- Inner half of a running robot's right shin.
- Datum: knee axis in the plane where both halves meet; x down, y forward, depth inward.
- Outer half: M4 threads at (-24, 98), (104, 73), (96, -26), (322, -15); 6 mm dowels at (40, 86), (215, -18).
- Knee: ball bearing 40 x 62 x 12 at depth 31 to 43, its inner ring clamped by a washer with three M4 on 18 mm. The thigh's fork turns beyond depth 31.
- Inside, on the knee axis: a crank sweeps 54 mm, to depth 13. Its end bearing, 30 mm outside and 10 wide, is centred at depth 29.
- Its rod, 12 mm thick and 14 mm deep from front to back, runs with its middle up to 44 mm ahead of the knee-ankle line.
- Knee rod, 14 mm thick: 12 mm pin at (-81, 26), to depth 20. As the knee bends, the rod swings from straight up to 135° backward.
- Ankle: 12 mm pin at x = 400, to depth 25, with a 15 mm washer on its end; the foot's block needs 15 mm of depth.
- About 4 kN on the knee bearing.
- Ten a year.

Rods and a crank work inside the shin, so it has to open. I mill this half from 7075-T6 plate as a tray 28 mm deep, which stays 3 mm clear of the thigh's fork.

The walls are 2 mm. The outer edge is rounded by 10 mm, and the pocket goes down in steps that follow it, so the corner is neither thick nor cut through. Only round the knee the floor is 4 mm thick and its rim heavier, to carry the journal. Posts remain round the screws and dowels. The dowel holes are reamed 0.05 mm large, because the pins sit tight in the other half.

The knee journal grows out of the floor. It is hollow and holds the crank's end bearing, with 5 mm of wall between that and the knee bearing. It ends 0.2 mm short of the ring's face, so that the washer clamps the ring. A 6 mm end wall takes the washer's threads.

At the ankle the half becomes a cheek 13 mm thick, pocketed where the pin doesn't need it. The ankle pin is fitted before the screws are tightened, to line up both cheeks.

The part in FreeCAD (millimetres):

```python
"""Shank inner right. The inner half has the journal of the inner knee bearing.
X runs down the shin, Y forward and Z outward, so the brief's depth is -Z."""

import math
import FreeCAD as App
import Part
from FreeCAD import Vector

SHANK = 400
CLEAR = {2: 2.4, 2.5: 2.9, 3: 3.4, 4: 4.5, 5: 5.5, 6: 6.6, 8: 9}
HEAD = {2.5: 4.5, 3: 5.5, 4: 7, 5: 8.5, 6: 10, 8: 13}
LEAD_IN = 0.4
RETAINED = 0.03
NIP = 0.2  # a clamped bearing ring stands so far out of its seat, which is more than its width may lack
DOWEL_PLAY = 0.05
LEG_WALL, LEG_DOWEL = 2, 6
FORK_IN = 31
KNEE_BEARING = (40, 62, 12)
KNEE_WASHER_BOLTS = 18
JOURNAL_END = 6
CRANK_BEARING = (17, 30, 10)
SHANK_HALF, SHANK_R, SHANK_EDGE, ANKLE_R, ANKLE_GAP, ANKLE_FORK = 28, 60, 10, 21, 15, 345
SHANK_BOLTS, SHANK_DOWELS = [(-24, 98), (104, 73), (96, -26), (322, -15)], [(40, 86), (215, -18)]
SHIN_FROM = 140
SHIN_WIDTH = 20
KNEE_LINK = {"lever": 85, "lead": 162, "pin": 12, "eye": 26, "rod": (16, 14)}
ANKLE_LINK = {"far": 29}
ROD_PLAY = 0.5
KNEE_PIN = 40
ANKLE_PIN = (12, 50)
ANKLE_WASHER = (5.3, 15, 1.2)


def at_angle(radius, angle):
    return radius * math.cos(math.radians(angle)), radius * math.sin(math.radians(angle))


def polar(d, count):
    """Evenly spaced places on a circle, half a step off the X axis."""
    return [at_angle(d / 2, 180 / count + 360 * k / count) for k in range(count)]


def belt(wheels, inset=0):
    """The outline of lines and arcs that runs anticlockwise round circles (x, y, radius); a negative radius is a hollow."""
    wheels = [(Vector(x, y, 0), r - inset) for x, y, r in wheels]
    normals = []
    for (a, ra), (b, rb) in zip(wheels, wheels[1:] + wheels[:1]):
        normals.append(math.atan2((b - a).y, (b - a).x) - math.acos((ra - rb) / (b - a).Length))
    edges = []
    for k, (centre, r) in enumerate(wheels):
        (ahead, r_ahead), come, go = wheels[(k + 1) % len(wheels)], normals[k - 1], normals[k]
        sweep_angle = (go - come) % math.tau if r > 0 else -((come - go) % math.tau)
        rays = [Vector(math.cos(t), math.sin(t), 0) for t in (come, come + sweep_angle / 2, go)]
        edges.append(Part.Arc(*[centre + ray * r for ray in rays]).toShape())
        edges.append(Part.LineSegment(centre + rays[2] * r, ahead + rays[2] * r_ahead).toShape())
    return Part.Face(Part.Wire(edges))


def oblong(x0, x1, y0, y1):
    corners = [(x0, y0), (x1, y0), (x1, y1), (x0, y1), (x0, y0)]
    return Part.Face(Part.makePolygon([Vector(x, y, 0) for x, y in corners]))


def disc(d, at=(0, 0)):
    return Part.Face(Part.Wire([Part.makeCircle(d / 2, Vector(*at, 0))]))


def room(wheels, wall, radius, less, ledge=0):
    """What a cutter of that radius clears inside a belt's wall, round posts and other outlines that stay. A deeper step leaves a ledge."""
    centres = belt(wheels, wall + ledge + radius)
    for face in less:
        centres = centres.cut(Part.Face(face.OuterWire.makeOffset2D(radius + ledge / 2)))
    return Part.Face(max(centres.Faces, key=lambda f: f.Area).OuterWire.makeOffset2D(radius))


def slab(outline, z0, z1):
    return outline.translated(Vector(0, 0, min(z0, z1))).extrude(Vector(0, 0, abs(z1 - z0)))


def holes(d, z0, z1, spots=((0, 0),)):
    return [Part.makeCylinder(d / 2, abs(z1 - z0), Vector(x, y, min(z0, z1))) for x, y in spots]


def seat(d, z0, z1, at=(0, 0)):
    """A bore going down, with a lead-in at its mouth, z0."""
    lead_in = Part.makeCone(d / 2 + LEAD_IN, d / 2, LEAD_IN, Vector(*at, z0), Vector(0, 0, -1))
    return holes(d, z0, z1, [at]) + [lead_in]


def cut_all(shape, tools):
    for tool in tools:
        shape = shape.cut(tool)
    return shape


KNEE_LEVER = at_angle(KNEE_LINK["lever"], KNEE_LINK["lead"])
CHEEK_POCKET = [(ANKLE_FORK + 9, -8, 5), (SHANK - 21, -8, 5), (SHANK - 21, 11, 5), (ANKLE_FORK + 9, 16, 5)]
SHANK_WHEELS = [(0, 0, SHANK_R), (150, -226, -200), (SHANK, 0, ANKLE_R), (-25, 80, 25)]


def crank_bearing_seat(link, floor):
    """For the crank's end bearing, on the knee axis."""
    _, outside, width = CRANK_BEARING
    return (seat(outside + RETAINED, width / 2 - link["far"], -width / 2 - link["far"])
            + holes(outside - 4, floor, -link["far"]))


def shank_half():
    """The shank half's skin and room, on the -z side, with the ways of both rods."""
    wheels, floor = SHANK_WHEELS + [(*KNEE_LEVER, 14), (-72, 0, -11)], SHANK_HALF - LEG_WALL
    posts = [disc(13, p) for p in SHANK_BOLTS + SHANK_DOWELS] + [disc(KNEE_LINK["eye"], KNEE_LEVER)]
    fork = oblong(ANKLE_FORK, 2 * SHANK, -SHANK, SHANK)
    hub = disc(2 * SHANK_R + 2)
    gap = KNEE_LINK["rod"][1] / 2 + ROD_PLAY

    half = slab(belt(wheels), 0, -SHANK_HALF)
    half = half.makeFillet(SHANK_EDGE, [e for e in half.Edges if e.CenterOfMass.z < -SHANK_HALF + 0.01])
    tools = [
        slab(room(wheels, LEG_WALL, 4.5, posts), 0, -ANKLE_GAP),
        slab(room(wheels, LEG_WALL, 4.5, posts + [fork, hub], 0.6), 0, -(floor - 6)),
        slab(room(wheels, LEG_WALL, 4.5, posts + [fork, hub], 2.4), 0, -(floor - 2.4)),
        slab(room(wheels, LEG_WALL, 4.5, posts + [fork, hub], 6), 0, -floor),
        slab(belt(CHEEK_POCKET), 0, -(floor - 2.4)),
        slab(fork, 0, -ANKLE_GAP),
        slab(oblong(-2 * SHANK_R, 24, -2 * SHANK_R, 67), 0, -gap),
        slab(oblong(SHIN_FROM, SHANK, 20, 2 * SHANK_R), 0, -SHIN_WIDTH / 2),
    ]
    tools += seat(KNEE_LINK["pin"], -gap, -(KNEE_PIN / 2 + 1), KNEE_LEVER)
    tools += holes(LEG_DOWEL + DOWEL_PLAY, 0, -8, SHANK_DOWELS)
    tools += seat(ANKLE_PIN[0], -ANKLE_GAP, -SHANK_HALF, (SHANK, 0))
    tools += holes(ANKLE_WASHER[1] + 2, -ANKLE_PIN[1] / 2, -SHANK_HALF, [(SHANK, 0)])
    return cut_all(half, tools).removeSplitter()


def shank_inner():
    bore, end = KNEE_BEARING[0], NIP - FORK_IN - KNEE_BEARING[2]
    journal = bore - 0.01  # h6
    half = shank_half().multiFuse([
        Part.makeCylinder((bore + 5) / 2, FORK_IN - SHANK_HALF, Vector(0, 0, -FORK_IN)),
        Part.makeCylinder(journal / 2, -FORK_IN - end - LEAD_IN, Vector(0, 0, end + LEAD_IN)),
        Part.makeCone(journal / 2 - LEAD_IN, journal / 2, LEAD_IN, Vector(0, 0, end)),
    ]).removeSplitter()
    tools = holes(2 * SHANK_R - 14, 4 - SHANK_HALF, 0)
    tools += crank_bearing_seat(ANKLE_LINK, end + JOURNAL_END)
    tools += holes(4, end, end + JOURNAL_END, polar(KNEE_WASHER_BOLTS, 3))
    tools += holes(CLEAR[4], -SHANK_HALF, 0, SHANK_BOLTS)
    tools += holes(HEAD[4] + 1, -SHANK_HALF, -12, SHANK_BOLTS)
    return cut_all(half, tools).removeSplitter()


result = shank_inner()
Part.show(result)
```
